A pocket clicker has four rocking keys in a case that is open below. This part closes it, carries the keys' pivots from underneath and stops their swing. Datum: centre of the toy's flat underside, z up, mm.

- Case: joint face at z 3.2; edge there four merged rounded rectangles, 20.9 x 28.3, centred on x ±9, y ±12.75, narrowing downward at 23°. Slots 5 wide on the lines y ±12.75, at |x| 0 to 1.8 and 16.2 to 18.15, narrow at 45° from z 8.25.
- Keys: 2 mm steel pins along x at z 9.6, spanning 7.05 to 8.75 either side of each key's centre, with 0.15 play all round. At 22° either way a flat on the key lies 6.4 from the pivot.
- Under each pivot, at z 3.2: a free-turning 4 x 2 roller on a fixed 1.5 x 10 axle along x, pressed down with 6 N.
- Two 1.7 countersunk screws, 3.2 heads, at x 0, y ±17.5.
- Load: 37.5 N down on each pin of a key.
- 200 a year, for pockets up to 45 °C.

A plate with upright posts prints well with its underside on the bed, in solid PLA. The rounded edge starts at about 44° from vertical and needs no support.

The plate is 3.2 mm thick, and its flat top is the stop for both ends of every key. The rollers' axes lie in that top face, so each axle drops into a half-round cradle and its load holds it down. Each roller gets a pocket with 0.3 mm of room, which leaves 0.9 mm of plate below.

Six posts fill the case's slots with 0.15 mm of clearance and so locate the plate; the two middle ones serve two keys each. Their tops stop 0.6 mm below the pivot axis, with saddles of 1.15 mm radius. A pin bears on 1.35 mm of post, leaving out its end chamfer: 37.5 / (2 x 1.35) = 14 MPa, well within PLA.

The countersinks are 3.6 mm wide at the underside, so the screw heads lie 0.2 mm deep and don't scratch a desk.

The part in FreeCAD (millimetres):

```python
"""Floor."""

import math

import FreeCAD as App
import Part
from FreeCAD import Vector

PITCH_X, PITCH_Y = 18, 25.5
POD_W, POD_L, POD_R = 22.6, 30, 6.8
WAIST_Z = 7.4
FOOT_INSET = 3
FLOOR_T, FLOOR_EDGE = 3.2, 0.16  # the floor is a plate of its own, whose top layer is square
WELL_W = 14.4
PIVOT_Z = 9.6
PIN_D = 2
PIN_PLAY = 0.3
SLOT_W, POST_GAP, POST_TOP = 5, 0.15, 0.6  # POST_TOP: below the pivot
ROLLER_D = 4
ROLLER_W = 2
AXLE_D, AXLE_L = 1.5, 10  # an ISO 2338 pin
ROLLER_GAP, GLUE_GAP = 0.3, 0.05
HEAD_D = 3.2
SCREW_PITCH, HEAD_SUNK = 35, 0.2
CLEAR_D = 2
DROP = PIVOT_Z - FLOOR_T  # pivot to floor, and so to the roller's axis and the rocker's stop faces
SEAT_R = (PIN_D + PIN_PLAY) / 2
SLOT_END = PITCH_X / 2 + POST_GAP  # clear of the pins' ends; two neighbours share their inner slot and post

X_AXIS = Vector(1, 0, 0)


def pods(part):
    """A copy of the part at each pod."""
    return [
        part.translated(Vector(x, y, 0))
        for x in (-PITCH_X / 2, PITCH_X / 2)
        for y in (-PITCH_Y / 2, PITCH_Y / 2)
    ]


def centred_box(width, length, height):
    """A box that stands on the XY plane, centred on the Z axis."""
    return Part.makeBox(width, length, height, Vector(-width / 2, -length / 2, 0))


def housing():
    """The solid outer form that case and floor share, up to its waist."""
    x, y = POD_W / 2, POD_L / 2
    cx, cy = x - POD_R, y - POD_R
    mx, my = cx + POD_R * math.sqrt(0.5), cy + POD_R * math.sqrt(0.5)
    plan = Part.Wire(
        [
            Part.LineSegment(Vector(x, -cy, 0), Vector(x, cy, 0)).toShape(),
            Part.Arc(Vector(x, cy, 0), Vector(mx, my, 0), Vector(cx, y, 0)).toShape(),
            Part.LineSegment(Vector(cx, y, 0), Vector(-cx, y, 0)).toShape(),
            Part.Arc(Vector(-cx, y, 0), Vector(-mx, my, 0), Vector(-x, cy, 0)).toShape(),
            Part.LineSegment(Vector(-x, cy, 0), Vector(-x, -cy, 0)).toShape(),
            Part.Arc(Vector(-x, -cy, 0), Vector(-mx, -my, 0), Vector(-cx, -y, 0)).toShape(),
            Part.LineSegment(Vector(-cx, -y, 0), Vector(cx, -y, 0)).toShape(),
            Part.Arc(Vector(cx, -y, 0), Vector(mx, -my, 0), Vector(x, -cy, 0)).toShape(),
        ]
    )
    # The belly is an arc that leaves the waist vertically
    inner = x - POD_R / 2
    belly_r = (FOOT_INSET**2 + WAIST_Z**2) / (2 * FOOT_INSET)
    half_angle = math.asin(WAIST_Z / belly_r) / 2
    belly_mid = Vector(
        x - belly_r * (1 - math.cos(half_angle)), -cy, WAIST_Z - belly_r * math.sin(half_angle)
    )
    inner_top, waist = Vector(inner, -cy, WAIST_Z), Vector(x, -cy, WAIST_Z)
    foot, inner_foot = Vector(x - FOOT_INSET, -cy, 0), Vector(inner, -cy, 0)
    profile = Part.Wire(
        [
            Part.LineSegment(inner_top, waist).toShape(),
            Part.Arc(waist, belly_mid, foot).toShape(),
            Part.LineSegment(foot, inner_foot).toShape(),
            Part.LineSegment(inner_foot, inner_top).toShape(),
        ]
    )
    wall = plan.makePipeShell([profile], True, False, 1)
    core = centred_box(POD_W - POD_R, POD_L - POD_R, WAIST_Z)
    uprights = [e for e in core.Edges if abs(e.tangentAt(e.FirstParameter).z) > 0.5]
    pod = core.makeFillet(POD_R / 2, uprights).fuse(wall).removeSplitter()
    # The box fills the gaps between the pods, so that the underside is one flat face
    box = centred_box(PITCH_X + POD_W - 2 * POD_R, PITCH_Y + POD_L - 2 * POD_R, WAIST_Z)
    return box.multiFuse(pods(pod)).removeSplitter()


# The posts close the pivot bearings from below, take the finger's press and locate the floor
half, shoulder = SLOT_W / 2 - POST_GAP, SEAT_R - SLOT_W / 2 - POST_GAP
top_half = shoulder + half + POST_TOP  # the shoulders rise at 45 degrees
outline = [
    (-half, -DROP),
    (half, -DROP),
    (half, shoulder),
    (top_half, -POST_TOP),
    (-top_half, -POST_TOP),
    (-half, shoulder),
    (-half, -DROP),
]
post = Part.Face(Part.makePolygon([Vector(WELL_W / 2, y, PIVOT_Z + z) for y, z in outline]))
post = post.extrude(Vector(SLOT_END - POST_GAP - WELL_W / 2, 0, 0))
post = post.cut(Part.makeCylinder(SEAT_R, PITCH_X, Vector(0, 0, PIVOT_Z), X_AXIS))
posts = Part.makeCompound([post, post.mirror(Vector(0, 0, 0), X_AXIS)])

floor = housing().common(centred_box(4 * POD_W, 4 * POD_L, FLOOR_T - FLOOR_EDGE)).removeSplitter()
top = max(floor.Faces, key=lambda face: face.CenterOfMass.z)
floor = floor.fuse(top.extrude(Vector(0, 0, FLOOR_EDGE))).removeSplitter()
floor = floor.multiFuse(pods(posts)).removeSplitter()

# A pocket for each roller, and a cradle for its axle
pocket_l = ROLLER_W + 2 * ROLLER_GAP
pocket = Part.makeCylinder(
    ROLLER_D / 2 + ROLLER_GAP, pocket_l, Vector(-pocket_l / 2, 0, FLOOR_T), X_AXIS
)
cradle_l = AXLE_L + ROLLER_GAP
cradle = Part.makeCylinder(
    AXLE_D / 2 + GLUE_GAP, cradle_l, Vector(-cradle_l / 2, 0, FLOOR_T), X_AXIS
)
for tool in pods(pocket) + pods(cradle):
    floor = floor.cut(tool)

sink_r = HEAD_D / 2 + HEAD_SUNK
for y in (-SCREW_PITCH / 2, SCREW_PITCH / 2):
    floor = floor.cut(Part.makeCylinder(CLEAR_D / 2, PIVOT_Z, Vector(0, y, 0)))
    floor = floor.cut(Part.makeCone(sink_r, 0, sink_r, Vector(0, y, 0)))

result = floor.removeSplitter()
Part.show(result)
```
